Dirty water and air leave a floor squeegee through an upright tube and go on into a suction hose. This part connects the two. Datum: the tube's axis at the top of the carrying plate.

- Plate: 8 mm thick, opening 42.4 mm, M6 threads 34 mm to each side.
- Tube: 35 outside, 32 bore, its top level with the plate's underside. It drops away downward when the squeegee is removed; this part and the hose stay.
- Hose: cuff for a 35 mm pipe. It rises through a point 119 behind, 34 to the left and 220 up.
- A fixed steel plate begins 41 behind, its top 44 up. The whole squeegee moves 30 up and 12 down past it, and at its lowest stands 2 further forward.
- 180 mbar of suction, grit, detergent.
- 300 a year.

At 300 a year a bent pipe with a flange isn't worth a mould with a curved core, so it is sintered in PA12, which stands water and detergent.

The squeegee must drop away freely, so nothing plugs into its tube. A 42 mm spigot reaches 5.8 mm down into the plate's opening and leaves 2.2 mm above the tube for a 3 mm foam ring, which is squeezed by 0.8.

From there the pipe, 35 mm outside and 30 inside, rises and bends by 55° on a 70 mm radius, gentle enough for grit. It is turned 16° to the left, since atan(34/119) = 16°, and so points at the hose. It passes the steel plate's edge by about 15 mm while the squeegee is at its normal working height. The squeegee's lowest place sets where the bend starts: from 10 mm above the carrying plate, the pipe would touch that edge there, and a cuff 3 mm thick would run into it by 3 mm. So the bend starts 20 mm above the plate; at the lowest that leaves 8 mm beside the pipe and 5 beside the cuff. A straight end of 44 mm takes the cuff.

The flange is 5 mm thick with two 6.6 mm holes. Suction stresses the 2.5 mm wall by only 0.13 MPa.

The model, in CadQuery:

```python
"""Port elbow. It stays on the yoke, which is the carrying plate, leans toward the hose, and takes a hose cuff of 35.

The origin lies on the floor under the machine's drive axle; +x is left, +y is behind. The brief's datum is at (0, 183, 76).
"""

import math
import cadquery as cq

CLEAR = {3: 3.4, 4: 4.5, 5: 5.5, 6: 6.6, 8: 9}  # ISO 273 medium
STEEL_T = 8
SQUEEGEE_Z = (38, 68)
PORT_Y = 183
PORT_D = 35
PORT_Z = (18, 96)  # of the tube's foot and of the elbow's bend, which clears the fixed steel plate with the squeegee at its lowest
PORT_BEND = (55, 70, 44)
PORT_TURN = 16
ELBOW_BORE, ELBOW_SPIGOT, ELBOW_FLANGE, ELBOW_SCREW_X, PORT_FOAM = 30, 42, 5, 34, (3, 0.8)  # foam: thickness, and how far it is squeezed
YOKE_TOP = SQUEEGEE_Z[1] + STEEL_T


def sin(degrees):
    return math.sin(math.radians(degrees))


def cos(degrees):
    return math.cos(math.radians(degrees))


def bent_way(plane, start, straight, angle, r, leg):
    """Up the z axis, round a bend toward +x, and straight on."""
    return (
        cq.Workplane(plane)
        .moveTo(0, start)
        .lineTo(0, straight)
        .tangentArcPoint((r * (1 - cos(angle)), straight + r * sin(angle)), relative=False)
        .line(leg * sin(angle), leg * cos(angle))
        .wire()
    )


ELBOW_FOOT = SQUEEGEE_Z[1] + PORT_FOAM[0] - PORT_FOAM[1]
PORT_PLANE = cq.Plane(
    origin=(0, PORT_Y, 0),
    xDir=(sin(PORT_TURN), cos(PORT_TURN), 0),
    normal=(cos(PORT_TURN), -sin(PORT_TURN), 0),
)
PORT_WAY = bent_way(PORT_PLANE, ELBOW_FOOT, PORT_Z[1], *PORT_BEND)


def pipe(way, d):
    return cq.Workplane("XY", origin=(0, PORT_Y, ELBOW_FOOT)).circle(d / 2).sweep(way)


flange = (
    cq.Workplane("XY", origin=(0, PORT_Y, YOKE_TOP))
    .rect(2 * ELBOW_SCREW_X + 20, ELBOW_SPIGOT + 6)
    .extrude(ELBOW_FLANGE)
    .edges("|Z")
    .fillet(16)
    .faces(">Z")
    .workplane()
    .pushPoints([(-ELBOW_SCREW_X, 0), (ELBOW_SCREW_X, 0)])
    .hole(CLEAR[6])
)
spigot = (
    cq.Workplane("XY", origin=(0, PORT_Y, ELBOW_FOOT))
    .circle(ELBOW_SPIGOT / 2)
    .extrude(YOKE_TOP - ELBOW_FOOT)
)

result = flange.union(spigot).union(pipe(PORT_WAY, PORT_D)).cut(pipe(PORT_WAY, ELBOW_BORE))
```
